Close the open rear of a robot's cross beam. Inside sit a stepper motor and its plug, which must be kept from fingers and falling screws but still need air.

Datum: centre of the beam's rear face, x along the beam, y up. The beam is 640 mm long and 98 mm high. Its rear has two flat lands, at |y| = 30 to 49, with M3 threads 6 mm deep at x = −280, 0 and 280, y = ±33.5. A post stands against each end of the beam, with its rear face 1.5 mm behind the lands. The motor is 56 mm square, centred at x = −282, y = 0, and ends 2.5 mm inside the land plane.

The cover carries no load but comes off for service. It is touched by hand. One per robot, 300 a year.

With flat lands and no load, a flat sheet does the job. At 1.5 mm it ends flush with the posts. Steel DC01 of that thickness stays flat between screws 280 mm apart.

The sheet measures 639 × 97 mm, half a millimetre short on every side, so that the coated piece still drops between the posts. Six 3.4 mm holes match the threads.

Five slots, 80 × 4 mm, let the motor's heat out. They are too narrow for a finger. They begin over the motor and run 37 mm past its inner side, because only 2.5 mm of air lies directly behind the motor and the larger space is beside it. Together they open about 1,580 mm².

Outline, holes and slots are cut in one laser run. The cut edges are brushed back 0.25 mm, since people handle the sheet, and it is powder coated.

The part in FreeCAD (millimetres):

```python
"""Beam back."""

import FreeCAD as App
import Part
from FreeCAD import Vector

SHEET = 1.5
BEND = 2 * SHEET  # outside radius of every fold
CLEAR = {3: 3.4, 4: 4.5, 5: 5.5, 6: 6.6, 8: 9.0}
BRUSHED = 0.25  # sheets and profiles that are too large for the tumbler have their cut edges brushed back so far by hand
BASE_W = 640
MODULE_W = 98
BACK_SCREWS = [(x, y) for x in (-280, 0, 280) for y in (-33.5, 33.5)]
X_MOTOR_X = -282


def discs(points, d):
    return [Part.makeCylinder(d / 2, SHEET, Vector(x, y, -SHEET)) for x, y in points]


def slot(x, y, length, width):
    r = width / 2
    a = length / 2 - r
    z = -SHEET
    wire = Part.Wire([
        Part.LineSegment(Vector(x - a, y - r, z), Vector(x + a, y - r, z)).toShape(),
        Part.Arc(Vector(x + a, y - r, z), Vector(x + a + r, y, z), Vector(x + a, y + r, z)).toShape(),
        Part.LineSegment(Vector(x + a, y + r, z), Vector(x - a, y + r, z)).toShape(),
        Part.Arc(Vector(x - a, y + r, z), Vector(x - a - r, y, z), Vector(x - a, y - r, z)).toShape(),
    ])
    return Part.Face(wire).extrude(Vector(0, 0, SHEET))


def brush_edges(sheet):
    """Breaks the cut edges on both sides of a sheet; round holes and the folds' reliefs stay as cut."""
    edges = [e for e in sheet.Edges if e.Length > BEND + SHEET and len(e.Vertexes) == 2]
    return sheet.makeChamfer(BRUSHED, edges)


def make_beam_back():
    length, width = BASE_W - 1, MODULE_W - 1
    back = Part.makeBox(length, width, SHEET, Vector(-length / 2, -width / 2, -SHEET))
    slots = [slot(X_MOTOR_X + 25, y, 80, 4) for y in (-20, -10, 0, 10, 20)]
    back = back.cut(discs(BACK_SCREWS, CLEAR[3]) + slots)
    return brush_edges(back)


result = make_beam_back()
Part.show(result)
```
